The hub ties the friction disc of a holding brake to a motor shaft. Distances run from the shaft's shoulder, against which the hub rests.

1. Shaft: 30.01 mm, with a key 8 mm wide and 20 mm long, centred at 12 mm; the key's top is 18 mm from the axis.
2. At 24 mm the inner ring of a ball bearing, 40.2 mm across, presses on the hub. The outer ring beside it stands still.
3. Disc: 2.8 mm thick, running at 4.9 to 7.7 mm, with an internal spline of module 2, 34 teeth, 20° and a 65 mm bore. It floats along the hub.
4. The disc arrives over the bearing with the rear bracket, and must find the spline before the bracket's 6 mm spigot enters.
5. Fixed and sliding brake parts leave a 75 mm bore round the hub.
6. 50 N m both ways, 3000 rpm, dry, 100 °C.

Make 4,000 a year.

Torque passes from key to spline, so the hub is C45, turned from bar, with a broached keyway and hobbed teeth.

The teeth are 72 mm over their tips, which leaves 1.5 mm to the brake parts. They run from the shoulder to 14 mm, so the disc engages about 9 mm before it is home, ahead of the 6 mm spigot. A 1.5 mm chamfer at the bearing's end helps it find the teeth. At 50 N m the spline carries 1.5 kN over 34 flanks, a few MPa, and the disc can slide freely.

Toward the bearing the hub narrows to a 40 mm nose, which touches only the inner ring. The nose has just 1.7 mm of wall over the keyway's middle, and 1.3 mm at its corners. I therefore count only the 8 mm of straight key inside the toothed end: 3.3 kN on 8 x 2.6 mm is 160 MPa, which C45 carries.

The bore is 30.03 mm, a close sliding fit.

The part in build123d (millimetres):

```python
"""Brake hub."""

import math
from build123d import *

LEAD_IN = 0.5
BRAKE_KEY = (8, 7, 20)
BRAKE_KEY_HUB = 3.3
REAR_BEARING = (30, 62, 16)
SPLINE_MODULE = 2
SPLINE_TEETH = 34
HUB_L, HUB_TEETH_L, HUB_NOSE_D, HUB_PLAY, HUB_LEAD_IN = 24, 14, 40, 0.03, 1.5


def polar(r, angle):
    return r * math.cos(math.radians(angle)), r * math.sin(math.radians(angle))


def half_section(points):
    """The (radius, z) outline of a round piece; a third number rounds that corner."""
    with BuildSketch(Plane.XZ) as section:
        Polygon(*[point[:2] for point in points], align=None)
        for r, z, radius in (point for point in points if len(point) > 2):
            fillet(section.vertices().sort_by_distance((r, z))[0], radius)
    return section.sketch


def stepped(steps):
    """The outline of a shaft's half, from its end: (diameter, from, to, chamfer at the step's start)."""
    points = []
    for d, start, end, edge in steps:
        way = math.copysign(1, end - start)
        points += [(d / 2 - edge, start), (d / 2, start + way * edge), (d / 2, end)]
    return points


def spline_outline(root, tip, play):
    """Involute teeth of 20 degrees, the first on x; play thickens each flank."""
    pitch_r = SPLINE_MODULE * SPLINE_TEETH / 2
    base_r = pitch_r * math.cos(math.radians(20))

    def unrolled(r):
        pressure = math.acos(min(base_r / r, 1))
        return math.tan(pressure) - pressure

    radii = [root, (root + pitch_r) / 2, pitch_r, (pitch_r + tip) / 2, tip]
    flank = [(r, math.degrees(math.pi / 2 / SPLINE_TEETH + unrolled(pitch_r) - unrolled(r) + play / r)) for r in radii]
    tooth = [(r, -a) for r, a in flank] + flank[::-1]
    return [polar(r, a + 360 * k / SPLINE_TEETH) for k in range(SPLINE_TEETH) for r, a in tooth]


SPLINE_D = SPLINE_MODULE * (SPLINE_TEETH + 2)
SPLINE_ROOT_D = SPLINE_D - 4.5 * SPLINE_MODULE
HUB_BORE = REAR_BEARING[0] + HUB_PLAY
HUB_KEYWAY_TO = REAR_BEARING[0] / 2 + BRAKE_KEY_HUB
HUB_OUTSIDE = stepped([(HUB_NOSE_D, HUB_L, HUB_TEETH_L, LEAD_IN), (SPLINE_D, HUB_TEETH_L, LEAD_IN, HUB_LEAD_IN)]) + [(SPLINE_D / 2 - LEAD_IN, 0)]
HUB_INSIDE = [(HUB_BORE / 2 + LEAD_IN, HUB_L), (HUB_BORE / 2, HUB_L - LEAD_IN), (HUB_BORE / 2, LEAD_IN), (HUB_BORE / 2 + LEAD_IN, 0)]

with BuildPart() as hub:
    revolve(half_section([*HUB_OUTSIDE, *HUB_INSIDE[::-1]]), Axis.Z)
    with BuildSketch():
        Circle(SPLINE_D)
        Polygon(*spline_outline(SPLINE_ROOT_D / 2, SPLINE_D / 2 + 0.2, 0), align=None, mode=Mode.SUBTRACT)
    extrude(amount=HUB_TEETH_L, mode=Mode.SUBTRACT)
    Box(HUB_KEYWAY_TO, BRAKE_KEY[0], HUB_L, align=(Align.MIN, Align.CENTER, Align.MIN), mode=Mode.SUBTRACT)

result = hub.part
```
